Needed: the pinion of a compound gear, the first after the motor in a miniature servo. It turns on a fixed pin and carries a wheel that drives it. Heights are from the deck on which it runs.
- Pin: 1.2 mm, hardened. The deck's hole is countersunk to 1.4 mm.
- Carried wheel: from 0.1 to 0.75 high, clear of the deck. Its bore is an eight-lobed form, 2.78 mm over the lobes and 2.3 mm between them, cut to match module 0.3, 20° teeth with shift 0.65.
- Driven wheel: 28 teeth, module 0.3, 20°, shift -0.65, 5.4 mm away, from 0.9 to 1.4 high; reduction 3.5:1.
- The next gear on the pin rests on this one at 1.45.
- 0.016 N m at stall; about 9,400 rpm, greased.
- We cannot grind bores this small after hardening.

A reduction of 3.5:1 to 28 teeth means eight teeth here. The tooth force is 0.016 N m / 1.2 mm = 13 N on a wheel only 0.5 mm wide, and the small pinion's teeth meet it most often. I use 16MnCr5, hobbed and case-hardened.

The teeth are hobbed over the full 1.45 mm length. Over the wheel's 0.65 mm they are ground down to 2.8 mm, so the same teeth that mesh above also take the wheel's torque, 0.02 mm tight on their tips. A lead-in of 0.1 mm starts the press. Full-height teeth remain from 0.75 to 1.45 and cover the driven wheel.

Below the stub a boss 0.1 mm high and 1.9 mm across runs on the deck, outside the countersink, and holds the wheel clear. The bore is broached to 1.218 mm before hardening, which leaves 0.41 mm under the tooth roots.

CAD program (FreeCAD, mm):

```python
"""First pinion."""

import math
import FreeCAD as App
import Part
from FreeCAD import Vector

FINE = 0.3
FIRST_PINION = (FINE, 8, 0.65, 20)
FIRST_PINION_D = 3.28
BACKLASH = 0.006  # off each tooth
FRONT_PIN_D = 1.2
BORE_PLAY = 0.018  # as broached; the pressed-on wheel closes the bore under it to about 0.01
FRONT_BORE = FRONT_PIN_D + BORE_PLAY
WHEEL_GAP = 0.15
FIRST_STUB = (2.8, 2.3)
STUB_LEAD_IN = 0.1
HUB, HUB_WALL = 0.1, 0.35  # thrust boss under the wheel: its height, and its wall round the bore
BRASS_WHEEL_W = 0.65
SECOND_WHEEL_W = 0.5
DECK = 24.9
STEP = DECK + BRASS_WHEEL_W + WHEEL_GAP
THIRD_LEVEL = STEP + SECOND_WHEEL_W + WHEEL_GAP
FIRST_PINION_L = THIRD_LEVEL - DECK


def polar(r, angle):
    return Vector(r * math.cos(angle), r * math.sin(angle), 0)


def half_tooth(gear, r, thin=BACKLASH):
    """Half the angle that an involute tooth spans at radius r."""
    module, teeth, shift, angle = gear
    alpha = math.radians(angle)
    roll = math.acos(min(module * teeth / 2 * math.cos(alpha) / r, 1))
    return (math.pi / 2 + 2 * shift * math.tan(alpha) - thin / module) / teeth + math.tan(alpha) - alpha - math.tan(roll) + roll


def spline(points):
    curve = Part.BSplineCurve()
    curve.interpolate(points)
    return curve.toShape()


def toothed(gear, outside, thin=BACKLASH, relief=0):
    """A spur gear's outline with round roots and a tooth on +x."""
    module, teeth, shift, angle = gear
    tip, root = outside / 2 + relief, module * (teeth / 2 - 1.25 + shift) + relief
    start = max(module * teeth / 2 * math.cos(math.radians(angle)), root + 0.25 * module)
    radii, pitch = [start + (tip - start) * f for f in (0, 0.2, 0.55, 1)], math.tau / teeth
    edges = []
    for k in range(teeth):
        rising = [polar(r, k * pitch - half_tooth(gear, r, thin)) for r in radii]
        falling = [polar(r, k * pitch + half_tooth(gear, r, thin)) for r in reversed(radii)]
        edges.append(spline(rising))
        edges.append(Part.Arc(rising[-1], polar(tip, k * pitch), falling[0]).toShape())
        edges.append(spline(falling))
        edges.append(Part.Arc(falling[-1], polar(root, (k + 0.5) * pitch), polar(start, (k + 1) * pitch - half_tooth(gear, start, thin))).toShape())
    return Part.Face(Part.Wire(edges))


gear = FIRST_PINION
outside = FIRST_PINION_D
length = FIRST_PINION_L
stub = FIRST_STUB
stub_l = BRASS_WHEEL_W
bore = FRONT_BORE

part = toothed(gear, outside).extrude(Vector(0, 0, length))

# thrust boss, and the stub with its lead-in
boss, r = bore / 2 + HUB_WALL, stub[0] / 2
points = [(boss, 0), (outside, 0), (outside, HUB + stub_l), (r, HUB + stub_l), (r, HUB + STUB_LEAD_IN), (r - STUB_LEAD_IN, HUB), (boss, HUB)]
profile = Part.Face(Part.makePolygon([Vector(x, 0, z) for x, z in points + points[:1]]))
profile.rotate(Vector(0, 0, 0), Vector(0, 0, 1), 180 / gear[1])  # the seam falls between two teeth
part = part.cut(profile.revolve(Vector(0, 0, 0), Vector(0, 0, 1), 360))

part = part.cut(Part.makeCylinder(bore / 2, length + 2, Vector(0, 0, -1)))

result = part
Part.show(result)
```
